The user of a clamp on a drum opener sets its closed gap with this part, by bare or gloved fingers and with the clamp open.

It runs in a fixed M10 x 1.5 nut, 20 mm long. Take the nut's front face as datum. The tip must move from level with that face to 14.5 mm ahead of it, and it must stop there positively, because beyond that the cutter would run into the drive gears. The nut's rear face is 14 mm across and free to stop against.

A hardened steel heel, 6 mm thick with a 7.2 mm radius, bears on the tip. It pushes straight along the axis with up to 3.2 kN and rocks a little as the clamp closes. Behind the nut the handle's surface passes 9.75 mm from the axis. Oily and damp surroundings. We make 3,000 tools a year with one of these in each.

The length follows from the travel: 20 mm of nut and 14.5 mm of reach put a stop collar 34.5 mm behind the tip. The collar is 12 mm across and lands on the nut's rear face.

The tip is the hard-worked spot. A 7.2 mm radius on a flat, 6 mm long, under 3.2 kN gives a peak contact pressure of about 1,650 MPa, which would dent soft steel. I turn the screw from C45 and induction harden the first 1 mm to 50 HRC. The highest shear lies only about 0.2 mm deep. The tip's flat is 7.6 mm across, so the heel bears over its full thickness.

Behind the collar is a 17 mm knob, 8 mm long, with a diamond knurl for oily fingers. It passes the handle with 1.25 mm to spare. A relief 3.15 mm long, turned down to 8 mm, gives the threading tool its run-out. The finished screw is nickel plated against the damp.

CAD program (FreeCAD, mm):

```python
"""Adjusting screw. Its tip lies at z = 0 and the knob toward +z; the nut's front face is at z = 0 to 14.5, as the screw is set."""

import FreeCAD as App
import Part
from FreeCAD import Vector
from math import pi, radians, sqrt, tan

ADJUST_D = 10
ADJUST_L = 34.5
KNOB_D, KNOB_L, ADJUST_RELIEF = 17, 8, 3.15
KNURL_TEETH, KNURL_ROWS, KNURL_DEPTH = 26, 5, 0.3
STOP_D, STOP_L = 12, 3.5  # this collar meets the nut before the cutter can reach the drive gears

r, neck, stop, knob, face = ADJUST_D / 2, ADJUST_D / 2 - 1, STOP_D / 2, KNOB_D / 2, ADJUST_L + STOP_L
pitch = 2 * pi * knob / KNURL_TEETH

shank = Part.makePolygon([
    Vector(0, 0, 0),
    Vector(r - 1.2, 0, 0),
    Vector(r, 0, 1.2),
    Vector(r, 0, ADJUST_L - ADJUST_RELIEF),
    Vector(neck, 0, ADJUST_L - ADJUST_RELIEF),
    Vector(neck, 0, ADJUST_L),
    Vector(stop, 0, ADJUST_L),
    Vector(stop, 0, face - 0.5),
])
fillet = Part.Arc(
    Vector(stop, 0, face - 0.5),
    Vector(stop + 0.5 - 0.5 * sqrt(0.5), 0, face - 0.5 + 0.5 * sqrt(0.5)),
    Vector(stop + 0.5, 0, face),
).toShape()
head = Part.makePolygon([
    Vector(stop + 0.5, 0, face),
    Vector(knob - 0.6, 0, face),
    Vector(knob, 0, face + 0.6),
    Vector(knob, 0, face + KNOB_L - 0.6),
    Vector(knob - 0.6, 0, face + KNOB_L),
    Vector(0, 0, face + KNOB_L),
    Vector(0, 0, 0),
])
profile = Part.Face(Part.Wire(shank.Edges + [fillet] + head.Edges))
screw = profile.revolve(Vector(0, 0, 0), Vector(0, 0, 1), 360)


def diamond(x, diagonal):
    h = diagonal / 2
    return Part.makePolygon([Vector(x, h, 0), Vector(x, 0, h), Vector(x, -h, 0), Vector(x, 0, -h), Vector(x, h, 0)])


# Diamond knurl
cut_depth = KNURL_DEPTH + 0.1
pit = Part.makeLoft(
    [
        diamond(knob + 0.1, pitch),
        diamond(knob + 0.1 - cut_depth, pitch - 2 * sqrt(2) * cut_depth * tan(radians(55))),
    ],
    True,
    True,
)
pits = []
for row in range(KNURL_ROWS):
    for k in range(KNURL_TEETH):
        p = pit.copy()
        p.Placement = App.Placement(
            Vector(0, 0, face + KNOB_L / 2 + (row - KNURL_ROWS // 2) * 0.6 * pitch),
            App.Rotation(Vector(0, 0, 1), (k + row % 2 / 2) * 360 / KNURL_TEETH),
        )
        pits.append(p)
screw = screw.cut(Part.makeCompound(pits))

result = screw
Part.show(result)
```
